This block is the cylinder housing of a two-finger air gripper, 200 a year. Datum: its centre; X along the shafts, Z up.
- Two 10 mm shafts at z ±17. Their 20 mm pistons have seals 20.9 mm wide when free, sweeping x 13.7 to 41.1 (upper) and the mirror of that (lower). 0.6 MPa, oil-free.
- Four end covers: inner face at x ±51, pilot 21.94 mm, flange 23.8 x 1.2, then a 1 mm plate and a 24 mm bore circlip.
- Central 20 mm pinion along Y, 8 wide, on an axle with a 2 mm collar and an 8.03 x 6 mm press foot; its cover has a 20.94 mm pilot and the same circlip.
- Top: four M6 on 76 x 23; two 4 x 10 pins, 47 apart, 5.5 proud.
- Front: two sunk M6 cap screws 105 apart; two 4 mm locating holes 85 apart.
- Back: two M5 ports.
- T-slot for switches: mouth 5, inside 6.5.
- Room: 151 x 40 x 79 mm.

The housing has to seal two cylinders, carry the pinion and take every mounting screw within 40 mm. I mill it from 6061-T6 bar, 140 x 35 x 69 mm, hone the cylinders and hard anodise them as the running surface.

The cover seats are 22 mm, wider than the free seal, and the end air ways open into them, so the seal meets no sharp edge on its way in. A 30° cone from 21.8 mm then squeezes it into the cylinder. The 21 mm pinion pocket cuts a window into both cylinders, 7.8 mm to each side of centre, which the seals never reach. It also joins the two rack sides, so one port closes both fingers. The other port feeds both outer sides through a corner gallery, a riser and a cross hole, whose open ends take pressed balls.

Pin holes are only 4.5 mm deep at full size, which leaves 1.6 mm between the drill point and the upper cylinder.

The model, in FreeCAD:

```python
"""Body. The origin is the middle of the underside, 34.5 mm below the block's centre; z runs up and y to the back."""

import math
import FreeCAD as App
import Part
from FreeCAD import Vector

BODY_L, BODY_T, BODY_H = 140, 35, 69
ROD_PITCH = 34
BORE_D = 20
EDGE = 0.3  # edge break
SEAL_LEAD, LEAD_ANGLE = 0.4, 30  # cone that leads a seal into its bore
CARBIDE, HSS = 140, 118  # drill points
MID = BODY_H / 2
ROD_LEVELS = (MID + ROD_PITCH / 2, MID - ROD_PITCH / 2)
M5 = (5, 0.8, 4.2)
M6 = (6, 1, 5)
MOUNT_PITCH = (76, 23)  # 4 x M6 in the top
MOUNT_THREAD, MOUNT_DRILL = 9, 10.6
DOWEL_D = 4
DOWEL_L = 10
DOWEL_PITCH, DOWEL_PROUD = 47, 5.5
PRESS = 0.03  # interference of the pins and the axle
BOLT_PITCH, BOLT_SEAT_D = 105, 11  # for ISO 4762 M6 cap screws
BOLT_D, BOLT_SEAT_DEPTH = 6.6, 6.5
LOCATOR_PITCH = 85
LOCATOR_DEPTH = 4
REAM_STOCK, REAM_ROOM = 0.2, 0.7  # a reamed hole is drilled so much smaller and deeper
SLOT_L, SLOT_DEPTH, SLOT_MOUTH, SLOT_W, SLOT_H, SLOT_END_D = 110, 4.5, 5, 6.5, 3, 8  # T-slot for drop-in cylinder switches
CLIP = dict(bore=24, groove=25.2, slot=1.3, land=1.8, t=1.2, lug=4.4, back=2.6, gap=5.2)
CLIP_MOUTH = 0.6  # chamfer that leads the circlip in
SEAT_D, PISTON_SEAT_DEPTH, RACK_SEAT_DEPTH = 22, 26, 20  # at the piston's end and the rack's end of a cylinder
CONE_D = 21.8  # mouth of the cone that squeezes the piston seal into the cylinder
FLANGE_T = 1.2
COVER_FLOAT = 0.1
PLATE_T = 1
END_SEAT_DEPTH = CLIP["land"] + CLIP["t"] + PLATE_T + FLANGE_T + COVER_FLOAT
PINION_W, AXLE_D = 8, 8
AXLE_FOOT = 6
COLLAR_T = 2
POCKET_D = 21
POCKET_FLOOR = -PINION_W / 2 - COLLAR_T
CAP_SEAT_DEPTH = CLIP["land"] + CLIP["t"] + FLANGE_T + COVER_FLOAT
CLOSE_PORT = (-53, 61.5)  # M5 x 0.8, at x and z in the back
OPEN_PORT = (-50, 7.5)
PORT_THREAD, PORT_DEPTH = 6, 13  # ISO 16030 M5 port for a fitting's 4 mm stud; the depth takes in the tap's lead
GALLERY_D, GALLERY_Y, GALLERY_Z = 5.2, 10.5, 5  # drilled from both ends
RISER_D, RISER_X, RISER_Y, RISER_DEPTH = 3.3, 46, 13.2, 45.5
CROSS_Z, CROSS_DEPTH = 44, 13
LARGE_BALL, SMALL_BALL, BALL_PRESS = 5.5, 3.5, 0.04  # balls pressed into reamed seats plug the drillings, metal on metal
LARGE_SEAT_DEPTH = 9  # the large balls seal beyond the circlip grooves, where the wall is thick


def tan(degrees):
    return math.tan(math.radians(degrees))


def revolved(outline):
    """The solid of an outline of (radius, z) points, turned about z."""
    points = [Vector(r, 0, z) for r, z in outline]
    face = Part.Face(Part.makePolygon(points + points[:1]))
    return face.revolve(Vector(0, 0, 0), Vector(0, 0, 1), 360)


def cut_at(shape, room, normal, *points):
    """Cut the room into the shape at each point, with the room's z along the normal."""
    turn = App.Rotation(Vector(0, 0, 1), Vector(*normal))
    for point in points:
        shape = shape.cut(room.transformed(App.Placement(Vector(*point), turn).toMatrix()))
    return shape


def hole(*steps, mouth=EDGE, point=None):
    """The room of a hole that runs down from z = 0 in steps of (diameter, depth), with a chamfered mouth and a drill's point."""
    outline, top = [(0, 0), (steps[0][0] / 2 + mouth, 0)], mouth
    for d, depth in steps:
        outline += [(d / 2, -top), (d / 2, -depth)]
        top = depth
    outline.append((0, -top - (d / 2 / tan(point / 2) if point else 0)))
    return revolved(dict.fromkeys(outline))


def reamed(d, depth):
    return hole((d, depth), (round(d - REAM_STOCK, 1), depth + REAM_ROOM), point=CARBIDE)


def tapped(thread, thread_depth, drill_depth, mouth=0):
    return hole((thread[0], thread_depth), (thread[2], drill_depth), mouth=mouth, point=CARBIDE)


def plugged(ball, seat_depth, d, depth):
    room = hole((ball - BALL_PRESS, seat_depth), (d, depth), mouth=0, point=HSS)
    # keeps the seam off the narrow walls where two drillings cross
    return room.rotated(Vector(0, 0, 0), Vector(0, 0, 1), 90)


def cover_seat(seat_depth, d, depth):
    """The room for a flanged cover: circlip groove, flange seat, lead-in and the bore that centres it."""
    r, groove = CLIP["bore"] / 2, CLIP["groove"] / 2
    return revolved([
        (0, 0), (r + CLIP_MOUTH, 0), (r, -CLIP_MOUTH), (r, -CLIP["land"]),
        (groove, -CLIP["land"]), (groove, -CLIP["land"] - CLIP["slot"]), (r, -CLIP["land"] - CLIP["slot"]),
        (r, -seat_depth), (d / 2 + SEAL_LEAD, -seat_depth), (d / 2, -seat_depth - SEAL_LEAD / tan(LEAD_ANGLE)),
        (d / 2, -depth), (0, -depth),
    ])


end, side = BODY_L / 2, BODY_T / 2
body = Part.makeBox(BODY_L, BODY_T, BODY_H, Vector(-end, -side, 0))
body = body.makeChamfer(EDGE, body.Edges)

# cylinders
for z in ROD_LEVELS:
    body = body.cut(Part.makeCylinder(BORE_D / 2, BODY_L, Vector(-end, 0, z), Vector(1, 0, 0)))

# gallery
body = body.cut(Part.makeCylinder(GALLERY_D / 2, BODY_L, Vector(-end, GALLERY_Y, GALLERY_Z), Vector(1, 0, 0)))

# from both ends: cover seats, the cones that lead from them into the cylinders, and the gallery's ball seats
for way in (1, -1):
    inward = Vector(-way, 0, 0)
    for z, depth in zip(ROD_LEVELS[::way], (PISTON_SEAT_DEPTH, RACK_SEAT_DEPTH)):
        body = cut_at(body, cover_seat(END_SEAT_DEPTH, SEAT_D, depth), (way, 0, 0), (way * end, 0, z))
        body = body.cut(Part.makeCone(CONE_D / 2, BORE_D / 2, (CONE_D - BORE_D) / 2 / tan(LEAD_ANGLE),
                                      Vector(way * (end - depth), 0, z), inward))
    body = body.cut(Part.makeCylinder((LARGE_BALL - BALL_PRESS) / 2, LARGE_SEAT_DEPTH,
                                      Vector(way * end, GALLERY_Y, GALLERY_Z), inward))

# top: mounting threads and dowel holes
body = cut_at(body, tapped(M6, MOUNT_THREAD, MOUNT_DRILL, EDGE / 2), (0, 0, 1),
              *[(i * MOUNT_PITCH[0] / 2, j * MOUNT_PITCH[1] / 2, BODY_H) for i in (-1, 1) for j in (-1, 1)])
body = cut_at(body, reamed(DOWEL_D - PRESS, DOWEL_L - DOWEL_PROUD), (0, 0, 1),
              *[(way * DOWEL_PITCH / 2, 0, BODY_H) for way in (-1, 1)])

# front: bolt holes and locating holes
body = cut_at(body, hole((BOLT_SEAT_D, BOLT_SEAT_DEPTH), (BOLT_D, BODY_T)), (0, -1, 0),
              *[(way * BOLT_PITCH / 2, -side, MID) for way in (1, -1)])
body = cut_at(body, reamed(DOWEL_D, LOCATOR_DEPTH), (0, -1, 0),
              *[(way * LOCATOR_PITCH / 2, -side, MID) for way in (1, -1)])

# back: pinion pocket, axle seat and ports
body = cut_at(body, cover_seat(CAP_SEAT_DEPTH, POCKET_D, side - POCKET_FLOOR), (0, 1, 0), (0, side, MID))
body = cut_at(body, reamed(AXLE_D, AXLE_FOOT + EDGE), (0, 1, 0), (0, POCKET_FLOOR, MID))
body = cut_at(body, tapped(M5, PORT_THREAD, PORT_DEPTH), (0, 1, 0),
              *[(x, side, z) for x, z in (CLOSE_PORT, OPEN_PORT)])

# riser and cross hole
body = cut_at(body, plugged(SMALL_BALL, SMALL_BALL, RISER_D, RISER_DEPTH), (0, 0, -1), (RISER_X, RISER_Y, 0))
body = cut_at(body, plugged(SMALL_BALL, SMALL_BALL, RISER_D, CROSS_DEPTH), (0, 1, 0), (RISER_X, side, CROSS_Z))

# underside: switch slot
slot = Part.makeBox(SLOT_L, SLOT_MOUTH, SLOT_DEPTH, Vector(-SLOT_L / 2, -SLOT_MOUTH / 2, 0))
slot = slot.multiFuse([
    Part.makeCylinder(SLOT_END_D / 2, SLOT_DEPTH, Vector(-SLOT_L / 2, 0, 0)),
    Part.makeCylinder(SLOT_END_D / 2, SLOT_DEPTH, Vector(SLOT_L / 2, 0, 0)),
    Part.makeBox(SLOT_L, SLOT_W, SLOT_H, Vector(-SLOT_L / 2, -SLOT_W / 2, SLOT_DEPTH - SLOT_H)),
]).removeSplitter()
body = body.cut(slot)

result = body
Part.show(result)
```
